A nut is wanted to clamp the inner bearing rings of a lathe tool spindle that runs at 4,000 rpm in both directions. Distances are measured backward from the rear ring's face.
1. Thread on the spindle: M20 x 1, from 2 to 9.5 mm.
2. The ring's face reaches from 20 to 28.5 mm across. It must be pressed square, since the bearing play is set between 0 and 0.008 mm.
3. The housing bore round the nut is 38 mm. A lip seal starts at 10.5 mm.
4. Tightening torque 25 Nm, about 6 kN. The wrench comes from behind, between the 18 mm shaft and a 40 mm bore.
5. The nut must lock without shifting. A 5 mm hole in the housing wall, 5.2 mm behind the ring, gives access for a key.
6. 1,000 a year.

A hook wrench can't get round a nut inside a 38 mm bore, so the wrench has to grip its back. Two holes, 4 mm across and 5 deep on a 27 mm circle, take a tubular pin wrench that slides over the shaft. At 25 Nm each pin carries about 930 N.

The nut is turned from tempered 42CrMo4 bar. It is 34 mm across, which leaves 2 mm to the housing, and 9.5 mm long, which leaves 1 mm to the seal. A raised land 26 mm wide touches the ring. Land and thread are cut in one chucking so that they are square, and the land is then ground with the nut on a threaded arbor, which keeps it square.

Two opposite radial M4 holes, 5.2 mm behind the land, take lock screws. Each can be turned under the access hole in the housing. They sit a quarter turn from the wrench holes.

CAD program (OpenSCAD, mm):

```openscad
// Bearing nut. The land is at z = 0, where it meets the ring; backward is -z.

$fn = 96;
eps = 0.01;

REAR_BORE = 20;  // the rear bearing's bore, and the M20x1 thread

NUT_D = 34;
NUT_L = 9.5;
NUT_LAND = 26;
NUT_SCREW_Z = -5.2;

NUT_PIN_CIRCLE = 27;  // for a tubular pin wrench
NUT_PIN_D = 4;
NUT_PIN_DEPTH = 5;
NUT_PINS = [for (y = [-1, 1]) [0, y * NUT_PIN_CIRCLE / 2]];

NUT_OUTSIDE = [
    [NUT_LAND, 0],
    [NUT_LAND + 2, -1],
    [NUT_D - 1, -1],
    [NUT_D, -1.5],
    [NUT_D, -NUT_L]
];

// Revolves a section of [diameter, z] corners.
module turned(section) {
    rotate_extrude()
        polygon([for (p = section) [p[0] / 2, p[1]]]);
}

module nut() {
    difference() {
        turned(concat([[REAR_BORE, 0]], NUT_OUTSIDE, [[REAR_BORE, -NUT_L]]));

        for (p = NUT_PINS)
            translate([p[0], p[1], -NUT_L - eps])
                cylinder(d = NUT_PIN_D, h = NUT_PIN_DEPTH + eps);

        translate([0, 0, NUT_SCREW_Z])
            rotate([0, 90, 0])
                cylinder(d = 4, h = NUT_D + 2, center = true);
    }
}

nut();
```
